Fourteen small teeth line the mouth of each animatronic dinosaur, beside larger ones; that makes 560 a year.

- Each stands in foam, in a socket 7 mm wide and 9 mm deep, where it is glued. The socket's mouth can be widened to suit.
- It should show 20 to 25 mm, and be no wider than about 12 mm, as the next tooth stands close.
- Some point up and some down, on both sides of the mouth. One part must fit all these places.
- The jaw may close on a visitor's hand with up to 122 N on one tooth, so the tooth must neither break nor have a sharp point.
- It is seen from a few metres, painted, and gets wet.

One part for every place means no left or right, so the tooth is a plain body of revolution. It can be glued in at any turn.

It is 24 mm long over its foot and 11 mm wide there, and narrows in three steps, to 84% at a third of its length and 54% at 70%. A straight cone would look like a spike. The end is blunted: 3 mm across just below the tip, then bevelled to a small flat. With 122 N, the 3 mm section sees 17 MPa, which hard printed resin bears. A hand doesn't: it hurts from about 2 to 3 MPa, so a hard tooth of this shape could pierce the skin. So I make the teeth of a rubber-like resin, about Shore A 50. Such a tooth folds aside at 2 to 3 N, which is up to 0.4 MPa in the 3 mm section, and up to 1.7 MPa on the flat, which is 1.5 mm wide. Folded square over 10 mm, its 6 mm thick part stretches by about half, so the resin must stretch by at least 100% before it tears. Whether it is gentle enough on a hand is still to be tested, before any are fitted. The larger teeth have the same 3 mm tip, so I ask their designer for the same resin, about Shore A 50: a hand that folds a small tooth aside would otherwise meet a hard one.

Below the foot a peg, 7 mm thick and 9 mm long, fills the socket. The wider foot rests on the foam round it. It could not take the full push of a bite: 122 N on its ring of 57 mm² is 2.2 MPa, and soft foam gives way below 0.1 MPa. But the soft tooth folds first, so only a few newtons press the foot into the foam, which springs back, and the peg only has to locate and hold the glue.

At 560 a year an injection mould would hardly pay. I print the teeth upright in the soft resin, many at a time, and paint them with a flexible paint.

CAD program (CadQuery, mm):

```python
"""Small tooth, printed in rubber-like resin, about Shore A 50, so that it folds aside on a hand."""

import cadquery as cq

TEETH = {"small": (24, 11), "middle": (32, 13), "large": (40, 15)}  # length, width
TOOTH_TAPER, TOOTH_TIP = [(0, 1), (0.35, 0.84), (0.7, 0.54)], 1.5  # share of the length, share of the width; radius of the blunted tip
TOOTH_ROOT = (7, 9)  # diameter, length
size = "small"

length, width = TEETH[size]
result = (
    cq.Workplane("XZ")
    .polyline([
        (0, length), (0, -TOOTH_ROOT[1]), (TOOTH_ROOT[0] / 2, -TOOTH_ROOT[1]), (TOOTH_ROOT[0] / 2, 0),
        *((wide * width / 2, share * length) for share, wide in TOOTH_TAPER),
        (TOOTH_TIP, length - TOOTH_TIP), (TOOTH_TIP / 2, length),
    ])
    .close()
    .revolve(360, (0, 0, 0), (0, 1, 0))
)
```
